- Carries the first wheel of a servo's gear train and drives the second.
- It runs free on a steel journal of Ø1.184. Heights count from its foot.
- Below the foot: a fixed bronze thrust face, Ø2.6. At 1.6 mm: the shoulder of the journal, Ø2.1, with a 0.15 mm fillet. The journal can rise by 0.1 mm from there, and this is the end play. The part's two end faces help to set it, and are held to 0.01 mm.
- First wheel: a ring 0.6 mm thick, 8.43 over its tips, from 0.1 to 0.7. It is cut separately and must be turned without slip.
- Second wheel: 28 teeth, module 0.3, 20°, shift −0.4, from 0.9 to 1.6, axis 5.55 mm away. The ratio is 28:9.
- 0.020 N m at stall, before friction; 7,600 rpm at full speed, greased.
- 2,000 pieces a year.

Speed and wear matter more here than strength: the teeth see only about 15 N. I choose 16MnCr5, turned, bored, hobbed and case-hardened, so that bore and flanks last at 7,600 rpm.

Nine teeth would be badly undercut, so they get a shift of +0.4, which also matches the wheel at standard centres. The root is then 2.19 mm, and a 1.2 mm bore leaves a rim of 0.49 mm.

The same teeth run down through the first wheel's place, but are cut back there from 3.50 to 2.90 mm across. The ring is pressed over them from below, up to the full teeth, and the shortened teeth turn it. Their ends slope over 0.2 mm to find the ring's hole. A plain hub, 2.1 mm across and 0.1 mm high, runs on the thrust face and keeps the ring off it. The bore's upper mouth is opened by 0.15 mm for the journal's fillet.

The model, in CadQuery:

```python
"""Pinion 1."""

from math import acos, cos, pi, radians, sin, tan
import cadquery as cq

MODULE, PRESSURE = 0.3, 20


class Gear:
    def __init__(self, teeth, shift, backlash, topped=0):
        self.teeth = teeth
        self.shift = shift
        self.backlash = backlash
        self.topped = topped

    @property
    def tip(self):
        return MODULE * (self.teeth + 2 + 2 * self.shift) - self.topped

    @property
    def root(self):
        return MODULE * (self.teeth - 2.5 + 2 * self.shift)


MESHES = ((8, 27, 0.45, 0.01), (9, 28, 0.4, 0.01), (10, 27, 0.4, 0.01), (9, 28, 0.4, 0.005), (12, 28, 0.35, 0.005))
TOPPING = 0.04  # off a pinion's diameter, so that its tips keep a land
PINIONS = {n: Gear(z, shift, thin, TOPPING) for n, (z, _, shift, thin) in enumerate(MESHES)}  # 0 is the motor's; pinion n drives wheel n + 1
FACE = {1: 0.6, 2: 0.7, 3: 1, 4: 2, 5: 3.4}
WHEEL_GAP = 0.2
HUB_H = 0.1
LEVEL = {n: HUB_H + n * WHEEL_GAP + sum(FACE[k] for k in range(1, n)) for n in FACE}  # each wheel's underside, above the deck: the case's floor under the gears, 0.2 below this pinion's foot
STUB_CUT = 0.3
STUB_LEAD = {1: 0.2, 2: 0.2, 3: 0.3, 4: 0.3}  # the ends of these teeth slope, and find the wheel's hole
PINION_HUB = {1: 2.1, 2: 2.4, 3: 2.1, 4: 2.4}
PINION_FOOT = {n: LEVEL[n] - (HUB_H if n < 3 else WHEEL_GAP) for n in PINION_HUB}
PINION_TOP = {n: LEVEL[n + 1] + FACE[n + 1] + (HUB_H if n == 3 else 0) for n in PINION_HUB}  # pinion 3 is longer, so that its bush's flange clears wheel 4
SHAFT_BORE = 1.2  # of its free gear and of its two bushes, which are alike
JOURNAL_FILLET = 0.15


def polar(radius, angle):
    return radius * cos(angle), radius * sin(angle)


def flank(gear, tip, root):
    """Radius and half angle of a tooth, from its root to its tip."""
    alpha = radians(PRESSURE)
    pitch_r = MODULE * gear.teeth / 2
    base_r = pitch_r * cos(alpha)
    involute = lambda a: tan(a) - a
    half = (MODULE * (pi / 2 + 2 * gear.shift * tan(alpha)) - gear.backlash) / (2 * pitch_r) + involute(alpha)
    low = max(base_r, root / 2)
    radii = [low + (tip / 2 - low) * (k / 4) ** 1.5 for k in range(5)]
    return [(root / 2, half)] * (root / 2 < base_r) + [(r, half - involute(acos(base_r / r))) for r in radii]


def teeth(gear):
    """A spur gear's section, with a tooth on +X."""
    tip, root = gear.tip, gear.root
    side, step = flank(gear, tip, root), 2 * pi / gear.teeth
    section = cq.Workplane("XY").moveTo(*polar(root / 2, -side[0][1]))
    for k in range(gear.teeth):
        middle = k * step
        rising = [polar(r, middle - a) for r, a in side]
        falling = [polar(r, middle + a) for r, a in side]
        if len(side) > 5:
            section = section.lineTo(*rising[1])
        section = (
            section.spline(rising[-4:], includeCurrent=True)
            .threePointArc(polar(tip / 2, middle), falling[-1])
            .spline(falling[-5:-1][::-1], includeCurrent=True)
        )
        if len(side) > 5:
            section = section.lineTo(*falling[0])
        section = section.threePointArc(
            polar(root / 2, middle + step / 2), polar(root / 2, middle + step - side[0][1])
        )
    return section.close()


def turned(*corners):
    """A solid turned about Z from its (diameter, height) corners."""
    return cq.Workplane("XZ").polyline([(d / 2, z) for d, z in corners]).close().revolve(360, (0, 0, 0), (0, 1, 0))


def stub_profile(n):
    """Pinion n under its working teeth, as (diameter, height) from its foot: a plain hub, then the shortened teeth of wheel n's seat."""
    gear, hub, seat = PINIONS[n], PINION_HUB[n], LEVEL[n] - PINION_FOOT[n]
    stub, start = gear.tip - 2 * STUB_CUT, round(gear.root - 0.1, 1)
    return [(hub, 0), (hub, seat), *[(start, seat)] * (start > hub), (stub, seat + STUB_LEAD[n]), (stub, seat + FACE[n])]


n = 1

gear, length = PINIONS[n], PINION_TOP[n] - PINION_FOOT[n]
stub, clear = stub_profile(n), gear.tip + 1
pinion = (
    teeth(gear)
    .extrude(length)
    .cut(turned(*stub, (clear, stub[-1][1]), (clear, 0)))
    .faces(">Z")
    .workplane(origin=(0, 0, 0))
    .cskHole(SHAFT_BORE, SHAFT_BORE + 2 * JOURNAL_FILLET, 90)
)

result = pinion
```
